This pipe carries exhaust gas at about 1 mbar from a process chamber's throttle valve down and out to a pump; 60 are needed a year. Taking the outlet flange's weld neck as the origin, with x forward and z up, the pipe starts there along x and ends pointing up at x 255, z 387.2 mm, where a bellows flange is welded on; both necks are 40 mm outside and 37 mm inside. Two feet of 2 mm sheet, each with a round 40 mm cut-out open at the top, hold it on the level stretch at x 50 and x 135, vacuum pulls the upper end upward with 150 N through the bellows, and the gas holds oxygen and resist residues.

The pipe must join two welded necks without a step and stay leak-tight. I take 304L tube, 40 x 1.5 mm, which matches the necks and keeps its corrosion resistance beside welds.

A bought elbow would add two vacuum welds. One mandrel bend adds none. Its radius must be under 118 mm, or the curve would begin within the second foot's sheet. At 100 mm, or 2.5 diameters, the level leg stays straight for 155 mm and the rising leg for 287.2 mm.

The 150 N pull acts 120 mm beyond the second foot. The bending moment is 18 N m; with a section modulus of 1680 mm³ the stress is 11 MPa. Air pressure adds only 0.1 x 20/1.5 = 1.3 MPa.

Flanges and feet are welded on, then the whole line is passivated.

The model, in FreeCAD:

```python
"""Chamber foreline."""

import math

import FreeCAD as App
import Part
from FreeCAD import Vector

CHAMBER_X = 255
LOCK_ARM_X = 675
DECK_Z = 735
FORELINE_Z = 200
PORT_Z = 85
ROUGHING_X = 60
PIPE_BORE = 37
KF_GAP = 3.9
KF_LEG = 65
PIPE_D = 40
WELD_FLANGE_L = 20
THROTTLE_L = 60
PIPE_BEND_R = 100
OUTLET_X = -20
FORELINE_X = (CHAMBER_X, LOCK_ARM_X + ROUGHING_X)
VALVE_FOOT_Z = DECK_Z + PORT_Z - KF_LEG
FORELINE_TOP = (VALVE_FOOT_Z - 2 * KF_GAP - THROTTLE_L, VALVE_FOOT_Z - KF_GAP)
FLEX_L = 100


def foreline_run(k):
    """From the outlet's flange along x, then up."""
    run, rise = FORELINE_X[k] - OUTLET_X - WELD_FLANGE_L, FORELINE_TOP[k] - FLEX_L - FORELINE_Z
    return [Vector(0, 0, 0), Vector(run, 0, 0), Vector(run, 0, rise)]


k = 0

start, corner, end = foreline_run(k)
bend_start = corner - Vector(PIPE_BEND_R, 0, 0)
bend_end = corner + Vector(0, 0, PIPE_BEND_R)
s = PIPE_BEND_R * math.sqrt(0.5)
bend_mid = corner + Vector(s - PIPE_BEND_R, 0, PIPE_BEND_R - s)
path = Part.Wire([
    Part.LineSegment(start, bend_start).toShape(),
    Part.Arc(bend_start, bend_mid, bend_end).toShape(),
    Part.LineSegment(bend_end, end).toShape(),
])


def sweep(d):
    """A solid rod of diameter d along the path."""
    profile = Part.Wire([Part.makeCircle(d / 2, start, Vector(1, 0, 0))])
    return path.makePipeShell([profile], True, False)


result = sweep(PIPE_D).cut(sweep(PIPE_BORE))
Part.show(result)
```
